Background: this gear turns the wheel axle of a cleaning robot, as the last of three stages. Measure heights from the gear case's floor.
- Driven by an acetal pinion of 12 teeth, module 0.6, 20 degrees, profile shift +0.25, 18.6 mm from the axle. Reduction 50:12.
- Fixed on a knurled steel seat, 5.5 mm in diameter, from 0.1 to 5.5 mm. The axle's head, 6.5 mm across, lies on top.
- The bush beside it ends flush with the floor.
- Another gear, 27.7 mm across, turns on the pinion's shaft just above, from 5.5 mm upward.
- The case leaves a radius of 16.4 mm.
- Torque: 0.12 N·m running, 0.45 N·m at the motor's limit; 90 rpm; greased for life.
- 300,000 a year, two per robot.

Nylon PA6 is tough enough for shocks from the wheel and pairs well with the acetal pinion. The gear is injection moulded with finished teeth.

It has 50 teeth with a shift of −0.25, which keeps the given centre distance, and measures 30.8 mm across the tips. The teeth are 4.6 mm wide. At 0.45 N·m they carry 450 / 15 = 30 N, or about 31 MPa with a form factor of 0.35. Normal running gives 8 MPa.

The teeth end 0.4 mm below the gear that passes above. Only the hub is taller, at 5.4 mm, to use the whole seat. Its 4.5 mm radius stays just clear of that gear, whose tips come within 4.8 mm of the axle. The bore is 5.42 mm, pressed onto the 5.5 mm knurl. Recesses on both sides leave a 2 mm web, so the gear cools evenly and stays round.

The model, in build123d:

```python
"""Axle gear. Its z = 0 is the hub's lower face, 0.1 mm above the gear case's floor."""

import math
from functools import cache
from build123d import *

ADD = Mode.ADD
CUT = Mode.SUBTRACT
SIDES = (1, -1)


def polar(radius, angle, centre=(0, 0)):
    return (centre[0] + radius * math.cos(math.radians(angle)), centre[1] + radius * math.sin(math.radians(angle)))


DRAFT = 0.6
SHIFT = 0.25
STAGES = ((0.5, 40), (0.5, 54), (0.6, 50))
INNER_LAYER = 5.4
AXLE_D = 5


def outline(*corners):
    """A polygon; a third number rounds that corner."""
    with BuildSketch() as sketch:
        Polygon(*[c[:2] for c in corners], align=None)
        for c in corners:
            if len(c) > 2 and c[2]:
                fillet(sketch.vertices().sort_by_distance((c[0], c[1], 0))[0], c[2])
    return sketch.sketch


def feature(solids, mode):
    """Adds, cuts or intersects in the piece that is being built; without a mode it only gives the solid."""
    if mode is not None:
        add(solids, mode=mode)
    return solids[0] if len(solids) == 1 else solids


def prism(sketches, start, end, mode=ADD, draft=DRAFT, on=Plane.XY):
    """Extrudes along the plane's normal from start to end, narrowing by the draft."""
    solids = []
    for sketch in sketches if isinstance(sketches, list) else [sketches]:
        for face in sketch.faces():
            solid = Solid.extrude(face, (0, 0, abs(end - start)))
            if draft:
                solid = solid.draft([f for f in solid.faces() if abs(f.normal_at().Z) < 0.5], Plane.XY, draft)
            solids.append(on.offset(start).location * (solid if end > start else solid.mirror(Plane.XY)))
    return feature(solids, mode)


def pins(spots, start, end, d, mode=ADD, draft=DRAFT, on=Plane.XY):
    """Round bosses or holes that are d across at the end, and wider by the draft at the start."""
    length, solids = abs(end - start), []
    for x, y in spots:
        seat = Plane(on.from_local_coords((x, y, start)), x_dir=on.x_dir, z_dir=on.z_dir * (1 if end > start else -1))
        root = d / 2 + length * math.tan(math.radians(draft))
        solids.append(Solid.make_cone(root, d / 2, length, seat) if draft else Solid.make_cylinder(d / 2, length, seat))
    return feature(solids, mode)


def holes(spots, start, end, d, on=Plane.XY):
    pins(spots, start, end, d, CUT, 0, on)


def turned(corners, mode=ADD, at=((0, 0),), middle=180, span=180):
    """Revolves an (r, z) profile about z at each spot, by span to each side of the middle angle."""
    solid = Solid.revolve((Plane.XZ * outline(*corners)).face(), 2 * span, Axis.Z)
    return feature([Pos(*spot) * Rot(0, 0, middle - span) * solid for spot in at], mode)


def teeth(module, count, shift, backlash=0.0, half_pitch=False):
    """An involute spur outline at 20 degrees; a tooth lies on +x, or a gap with half_pitch."""
    pressure, pitch = math.radians(20), module * count / 2
    base, tip, root = pitch * math.cos(pressure), pitch + module * (0.9 + shift), pitch - module * (1.2 - shift)

    def half_angle(r):
        at = math.acos(min(base / r, 1))
        thick = module * (math.pi / 2 + 2 * shift * math.tan(pressure)) - backlash
        return math.degrees(thick / (2 * pitch) + math.tan(pressure) - pressure - math.tan(at) + at)

    start, step, edges = max(base, root), 360 / count, []
    flank = (start, (start + tip) / 2, tip)
    for k in range(count):
        mid = (k + half_pitch / 2) * step
        for way in SIDES:
            edges.append(Edge.make_three_point_arc(*[polar(r, mid + way * half_angle(r)) for r in flank]))
            if start > root:
                edges.append(Edge.make_line(*[polar(r, mid + way * half_angle(start)) for r in (root, start)]))
        edges.append(Edge.make_three_point_arc(*[polar(tip, mid + way * half_angle(tip)) for way in (-1, 0, 1)]))
        edges.append(Edge.make_three_point_arc(*[polar(root, mid + a) for a in (half_angle(start), step / 2, step - half_angle(start))]))
    return Face(Wire(edges))


def wheel_teeth(stage):
    return teeth(*STAGES[stage], -SHIFT, backlash=0.1)


def web_recess(inner, outer, face, depth):
    turned([(inner, face), (outer, face), (outer - 0.1, face + depth), (inner + 0.1, face + depth)], CUT)


GEAR_SEAT_D = AXLE_D + 0.5
GEAR_HUB_R = 4.5


@cache
def make_axle_gear():
    with BuildPart() as gear:
        prism(wheel_teeth(2), 0.4, INNER_LAYER - 0.4, draft=0)
        web_recess(GEAR_HUB_R, 12.4, 0.4, 1.3)
        web_recess(GEAR_HUB_R, 12.4, INNER_LAYER - 0.4, -1.3)
        pins([(0, 0)], 0, INNER_LAYER, 2 * GEAR_HUB_R, draft=0)
        holes([(0, 0)], 0, INNER_LAYER, GEAR_SEAT_D - 0.08)
    return gear.part


result = make_axle_gear()
```
